This is the fixed part of a small vacuum nozzle on a placement machine. Two leaf springs clip it to the machine, and it guides a sprung shaft. Distances run from its rear face.

- Machine: 3.5 mm H7 socket, 3.5 deep; head 7.6 diameter, 4.3 long; lands 5.5 apart from 1.9 to 3.1, with 18° bevels on both sides.
- Changing station: flange 8.0 diameter, 7.8 to 9.3; two round notches 2.0 in diameter, 0.8 deep, 43° to each side of the plane midway between the lands.
- Shaft: 2.365 diameter, rear end at 8.0, moves 0.8 inward; play 0.015, for which shafts are ground in size classes and paired with their bodies.
- Spring: 2.2 outside, 1.8 inside, from 4.6 to 8.0.
- Key: 0.78 thick, front face at 11.5, straight edge 0.7 from the axis, opposite the notches; pushes rearward with 4 N.
- Elastic sleeve: 2.7 bore, 10.1 to 12.2, stretched about 11%.
- The tip's foot comes back to 13.8.
- A 4 mm bore hose seals on the front.
- Millions of strokes; 3,000 a year.

The guide decides the material. It must stay true and wear slowly, so the body is turned from wear steel sold at about 45 HRC. No hardening follows to distort the bore, which is reamed to 2.38 mm H7.

The guide runs from 5.2 to 13.7 mm and stops 0.1 mm short of the tip's foot at full stroke. Behind it, a 2.3 mm pocket centres the spring on a shoulder at 4.6 mm. The passage is 1.8 mm, the same as the spring's bore, so no ledge catches a cleaning wire.

The 3.0 mm barrel gives the sleeve its 11% stretch and leaves a 0.31 mm wall. The key's slot is 0.8 mm wide, and its floor is ground with the socket at the end, because both must be true to the guide.

The 4.0 mm neck stays below the front bevels, clear of the leaf springs. The cone from 3.4 to 4.7 mm stops the sleeve and seals the hose.

The model, in build123d:

```python
"""Body."""

from math import radians, tan
from build123d import *

head_d = 7.6
head_length = 4.3
across_lands = 5.5
rear_bevel_length = 1.9
land_length = 1.2
bevel_angle = 18
neck_d = 4.0
neck_length = 3.5
neck_fillet = 0.3
flange_d = 8.0
flange_thickness = 1.5
flange_chamfer = 0.4
flange_break = 0.1  # rear edge, where the station's shutter runs on
cone_base_d = 4.7
cone_top_d = 3.4
cone_length = 0.8
barrel_d = 3.0
barrel_length = 3.6
root_radius = 0.1
edge_break = 0.05
notch_d = 2.0
notch_depth = 0.8
notch_angle = 43  # to each side of the head's middle plane
socket_d = 3.5  # H7, ground last, for the vacuum spigot of the placement head; beside the bevels it leaves a land of 0.28 and a wall of 0.48
socket_depth = 3.5
lead_length = 0.3  # lead-in of the socket
lead_wide = 0.1
passage_d = 1.8  # as wide as the spring's bore, so that no ledge stops a cleaning wire
passage_chamfer = 0.2
pocket_d = 2.3  # centres the spring's end
spring_seat_z = 4.6
guide_d = 2.38
guide_length = 8.5
slot_wide = 0.8
slot_land = 0.6  # from the elastic sleeve's rear end, at collar_z
slot_floor = 0.7  # from the axis
land_end_z = rear_bevel_length + land_length
flange_z = head_length + neck_length
cone_z = flange_z + flange_thickness
collar_z = cone_z + cone_length
mouth_z = collar_z + barrel_length
guide_z = mouth_z - guide_length
slot_z = collar_z + slot_land
land_y = across_lands / 2
rear_edge_y = land_y - rear_bevel_length * tan(radians(bevel_angle))
front_edge_y = land_y - (head_length - land_end_z) * tan(radians(bevel_angle))
notch_circle_r = flange_d / 2 - notch_depth + notch_d / 2


def corners(sketch, *places):
    """The sketch's corners at these (radius, z) places."""
    return [sketch.vertices().sort_by_distance((r, z, 0))[0] for r, z in places]


with BuildPart() as body:
    # Turned outside
    with BuildSketch(Plane.XZ) as outside:
        Polygon(
            (0, 0), (head_d / 2, 0), (head_d / 2, head_length),
            (neck_d / 2, head_length), (neck_d / 2, flange_z),
            (flange_d / 2, flange_z), (flange_d / 2, cone_z),
            (cone_base_d / 2, cone_z), (cone_top_d / 2, collar_z),
            (barrel_d / 2, collar_z), (barrel_d / 2, mouth_z), (0, mouth_z),
            align=None,
        )
        fillet(corners(outside, (neck_d / 2, head_length)), neck_fillet)
        fillet(corners(outside, (neck_d / 2, flange_z), (barrel_d / 2, collar_z)), root_radius)
        chamfer(corners(outside, (flange_d / 2, cone_z)), flange_chamfer)
        chamfer(corners(outside, (flange_d / 2, flange_z)), flange_break)
        chamfer(corners(outside, (head_d / 2, 0), (head_d / 2, head_length), (barrel_d / 2, mouth_z)), edge_break)
    revolve(axis=Axis.Z)

    # Socket, air passage, spring pocket and guide bore
    with BuildSketch(Plane.XZ):
        Polygon(
            (0, 0), (socket_d / 2 + lead_wide, 0), (socket_d / 2, lead_length), (socket_d / 2, socket_depth),
            (passage_d / 2 + passage_chamfer, socket_depth), (passage_d / 2, socket_depth + passage_chamfer), (passage_d / 2, spring_seat_z),
            (pocket_d / 2, spring_seat_z), (pocket_d / 2, guide_z),
            (guide_d / 2, guide_z), (guide_d / 2, mouth_z - edge_break), (guide_d / 2 + edge_break, mouth_z), (0, mouth_z),
            align=None,
        )
    revolve(axis=Axis.Z, mode=Mode.SUBTRACT)

    # Gripping sides: rear bevel, land, front bevel
    with BuildSketch(Plane.YZ):
        Polygon(
            (rear_edge_y, 0), (head_d, 0), (head_d, head_length), (front_edge_y, head_length),
            (land_y, land_end_z), (land_y, rear_bevel_length),
            align=None,
        )
        mirror(about=Plane.YZ)
    extrude(amount=head_d, both=True, mode=Mode.SUBTRACT)

    # Station notches
    with BuildSketch(Plane.XY.offset(flange_z)):
        with PolarLocations(notch_circle_r, 2, start_angle=-notch_angle, angular_range=2 * notch_angle, endpoint=True):
            Circle(notch_d / 2)
    extrude(amount=flange_thickness, mode=Mode.SUBTRACT)

    # Slot for the key, under the elastic sleeve
    with BuildSketch(Plane.XY.offset(slot_z)):
        with Locations((-slot_floor, 0)):
            Rectangle(barrel_d / 2, barrel_d, align=(Align.MAX, Align.CENTER))
    extrude(amount=slot_wide, mode=Mode.SUBTRACT)

result = body.part
```
